The hub of our folding quadcopter needs a roof. Measure from its centre, x right, y to the tail, in mm. Arm blocks 56 wide reach 166 out on the diagonals; their M4 screws pass at (out, across) (160, −20), (154.5, 22) and (128.8, ±22), repeated every 90°. The body below takes M3 screws at (0 and ±52, ±88.5) and (±88.5, 0 and ±52).

On top, two strap bars each need a press nut (4.2 hole) at (±64.5, 0) and holes for 4 mm pegs at (±64.5, ±49). A GPS post goes on either side, on M3 screws at (±106, ±14). The battery tray lifts off to reach the flight controller underneath. Its ribs hang 3 through the roof, 109.4 wide at y ±17, and its nut carriers reach (±26, ±73).

Each arm brings 7.4 N m, shared with a floor plate 48 below. A radio receiver sits underneath. We build 100 a year.

The roof has to leave a large opening, yet still tie four arms together. The hatch is 110 x 156 mm, which clears the tray's ribs by 0.3 mm a side and opens the bay to a hand. Its corners are cut by 24 x 32 mm and rounded to 16 mm. The plate left there braces the frame round the hatch against twist, while the nut carriers still pass.

With the floor 48 mm below, an arm's 7.4 N m becomes about 150 N along the plate, so 1.5 mm of laminate carries it. Phenolic lets the receiver's signal through and is routed and drilled in one set-up.

Four ears, 56 mm wide, cover the arm blocks. A shallow wing on each side reaches x = 109.5 mm for the GPS post. That leaves only 1.8 mm outside the post's screw holes, which is acceptable for a light puck. Both wings are drilled, so the post can change sides.

The part in FreeCAD (millimetres):

```python
"""Top plate."""

import math
import FreeCAD as App
import Part
from FreeCAD import Vector

M3_CLEAR, M4_CLEAR = 3.4, 4.3
PRESS_NUT_HOLE = 4.2
PLATE_T = 1.5
PLATE = 200
ARMS = {"rear right": 45, "rear left": 135, "front left": 225, "front right": 315}
EAR_W, EAR_END, EAR_R, EAR_BLEND = 56, 166, 4, 25
WING_X, WING_Y, WING_R, NOTCH_Y, NOTCH_R = 109.5, 44, 6, 54.5, 5.5
HATCH_W, HATCH_L, HATCH_CORNER, HATCH_R = 110, 156, (24, 32), 16  # its cut corners brace the plate against twist
WALL_SCREW, WALL_PITCH = 88.5, 52
SEAM = 160
PIVOT = (0, -20)
BLOCK_SCREWS = [(-5.5, 22), (-31.2, 22), (-31.2, -22)]
BAR_X = 64.5
PEG_Y = 49
GPS_X = 106
GPS_PITCH = 28


def turned(point, degrees):
    x, y, a = *point, math.radians(degrees)
    return x * math.cos(a) - y * math.sin(a), x * math.sin(a) + y * math.cos(a)


def mirrored(x, y):
    return [(i * x, j * y) for i in (-1, 1) for j in (-1, 1)]


CORNER_HOLES = [turned((SEAM + x, y), a) for a in ARMS.values() for x, y in (PIVOT, *BLOCK_SCREWS)]
END_HOLES = [(x, y) for y in (-WALL_SCREW, WALL_SCREW) for x in (-WALL_PITCH, 0, WALL_PITCH)]
SIDE_HOLES = [(y, x) for x, y in END_HOLES]
BAR_HOLES = [(side * BAR_X, 0) for side in (-1, 1)]
EAR_CORNERS = [turned((EAR_END, side * EAR_W / 2), ARMS["rear right"]) for side in (-1, 1)]
EAR_OFFSET = EAR_W / math.sqrt(2)


def rounded_plate(quarter):
    """Plate from the (x, y, radius) corners of its +x +y quarter, counterclockwise."""
    half = [(x, -y, r) for x, y, r in reversed(quarter)] + quarter
    corners = half + [(-x, -y, r) for x, y, r in half]
    points = [Vector(x, y, 0) for x, y, r in corners]
    arcs = []
    for i, (x, y, r) in enumerate(corners):
        p = points[i]
        u = (points[i - 1] - p).normalize()
        v = (points[(i + 1) % len(points)] - p).normalize()
        a = u.getAngle(v) / 2
        setback = r / math.tan(a)
        middle = p + (u + v).normalize() * (r / math.sin(a) - r)
        arcs.append((p + u * setback, middle, p + v * setback))
    edges = []
    for i, (start, middle, end) in enumerate(arcs):
        edges.append(Part.Arc(start, middle, end).toShape())
        edges.append(Part.LineSegment(end, arcs[(i + 1) % len(arcs)][0]).toShape())
    return Part.Face(Part.Wire(edges)).extrude(Vector(0, 0, PLATE_T))


def holes(points, d):
    return [Part.makeCylinder(d / 2, PLATE_T + 2, Vector(x, y, -1)) for x, y in points]


def hatch():
    x, y = HATCH_W / 2, HATCH_L / 2
    return rounded_plate([(x, y - HATCH_CORNER[1], HATCH_R), (x - HATCH_CORNER[0], y, HATCH_R)])


notch = (NOTCH_Y + EAR_OFFSET, NOTCH_Y)
plate = rounded_plate([
    (WING_X, WING_Y, WING_R),
    (*notch, NOTCH_R),
    *[(x, y, EAR_R) for x, y in EAR_CORNERS],
    (PLATE / 2 - EAR_OFFSET, PLATE / 2, EAR_BLEND),
])
plate = plate.cut(hatch())
plate = plate.cut(
    holes(CORNER_HOLES + mirrored(BAR_X, PEG_Y), M4_CLEAR)
    + holes(END_HOLES + SIDE_HOLES + mirrored(GPS_X, GPS_PITCH / 2), M3_CLEAR)
    + holes(BAR_HOLES, PRESS_NUT_HOLE)
)

result = plate
Part.show(result)
```
